A toy cherry picker must stand loose on a table, on this part alone, without falling forward. Its post turns by hand, at least 15° each way, but must stop before 24°, where the loaded machine would tip sideways.

Datum: the post's vertical axis, and the table. A fixed foot, 10 mm fore and aft and 42 mm across, sits with its underside 5 mm up and its top 16 mm up. A 5 mm steel pin turns in it and reaches down to 0.5 mm. Through that pin runs a 2 mm cross pin, 12 mm long, centred 3.8 mm up and lying across the machine when the arms point ahead. It also keeps the post from lifting out.

Masses ahead of the axis: payload 50 g at 256 mm, platform 28 g at 245 mm, arms 24 g at 97 mm, ram 12 g at 35 mm. Post and head weigh 24 g, on the axis. Footprint at most 220 × 100 mm; 20,000 a year.

Weight and length have to hold the machine down. I saw the base from 6 mm birch plywood, 180 × 90 mm, 66 g at 0.68 g/cm³, with the post 48 mm from the rear edge. The front edge is then 132 mm ahead of the post. Payload and platform tip with 50 × 124 + 28 × 113 = 9,400 g mm. Base, post, arms and ram hold with about 11,100 g mm.

A housing 1 mm deep takes the foot, with 0.1 mm of play a side and relieved corners. Below it a slot 6 mm wide and 17 mm long houses the cross pin. The pin's ends meet the slot's sides at 20°: 6 × sin 20° + 1 × cos 20° = 3 mm, half the slot.

The slot's floor is 2.6 mm up, 0.2 mm under the cross pin. A 5.2 mm hole through that floor gives the steel pin a second bearing below the foot. All three cuts share one set-up, so they stay concentric.

CAD program (build123d, mm):

```python
"""Picker base. x runs forward from the rear edge, with the post's axis at x = 48, y = 0; z runs up from the table."""

from build123d import *

STRIP = 10  # planed square strip
BOARD = 6  # birch plywood, 0.68 g/cm3 or more, whose weight keeps the machine standing
CLOSE_HOLE = 5.2  # the picker's pivots and swivel, whose play adds up at the platform
HOLE_MOUTH = 5.9  # lead-in of a hole unless told; the steel pin's hole has none
HOUSING, HOUSING_PLAY = 1, 0.1  # depth and play a side of the seat that lines up the foot
RELIEF_D, RELIEF_IN = 3, 1  # clears the corners of a housing
BASE_L, BASE_W = 180, 90
FOOT_L = 42
POST_X = 48
STOP_D = 2
STOP_PLAY = 0.2
STOP_SLOT_W = 6
STOP_SLOT_L = 17
STOP_Z = BOARD - HOUSING - STOP_PLAY - STOP_D / 2
FROM_END = (Align.MIN, Align.CENTER, Align.MIN)


def seat(x, y, length, width):
    """The sides x0, y0, x1, y1 of the housing for a part that is centred on x, y."""
    a, b = length / 2 + HOUSING_PLAY, width / 2 + HOUSING_PLAY
    return x - a, y - b, x + a, y + b


def reliefs(x0, y0, x1, y1):
    return [(x, y) for x in (x0 + RELIEF_IN, x1 - RELIEF_IN) for y in (y0 + RELIEF_IN, y1 - RELIEF_IN)]


def housings(seats, floor):
    """What the router takes away for them, from the level floor upward."""
    with BuildPart(mode=Mode.PRIVATE) as cut:
        with BuildSketch(Plane.XY.offset(floor)):
            for x0, y0, x1, y1 in seats:
                with Locations((x0, y0)):
                    Rectangle(x1 - x0, y1 - y0, align=Align.MIN)
                with Locations(*reliefs(x0, y0, x1, y1)):
                    Circle(RELIEF_D / 2)
        extrude(amount=HOUSING)
    return cut.part


def bore(at, along, d, depth, through=True, mouth=HOLE_MOUTH):
    """What a drill takes away from the point at: the hole, its lead-in at each open end, and the drill's point in a blind one."""
    r, lead = d / 2, max(mouth - d, 0) / 2
    top = [(r + lead, 0), (r, lead)] if lead else [(r, 0)]
    bottom = [(x, depth - z) for x, z in top[::-1]] + [(0, depth)] if through else [(r, depth), (0, depth + 0.3 * d)]
    with BuildPart(mode=Mode.PRIVATE) as cut:
        with BuildSketch(Plane.XZ):
            Polygon((0, 0), *top, *bottom, align=None)
        revolve(axis=Axis.Z)
    return cut.part.moved(Plane(at, z_dir=along).location)


FOOT_SEAT = seat(POST_X, 0, STRIP, FOOT_L)
STOP_FLOOR = STOP_Z - STOP_D / 2 - STOP_PLAY

with BuildPart() as base:
    Box(BASE_L, BASE_W, BOARD, align=FROM_END)
    add(housings([FOOT_SEAT], BOARD - HOUSING), mode=Mode.SUBTRACT)
    with BuildSketch(Plane.XY.offset(STOP_FLOOR)):
        with Locations((POST_X, 0)):
            SlotOverall(STOP_SLOT_L, STOP_SLOT_W, rotation=90)
    extrude(amount=BOARD, mode=Mode.SUBTRACT)
    add(bore((POST_X, 0, STOP_FLOOR), (0, 0, -1), CLOSE_HOLE, STOP_FLOOR, mouth=0), mode=Mode.SUBTRACT)

result = base.part
```
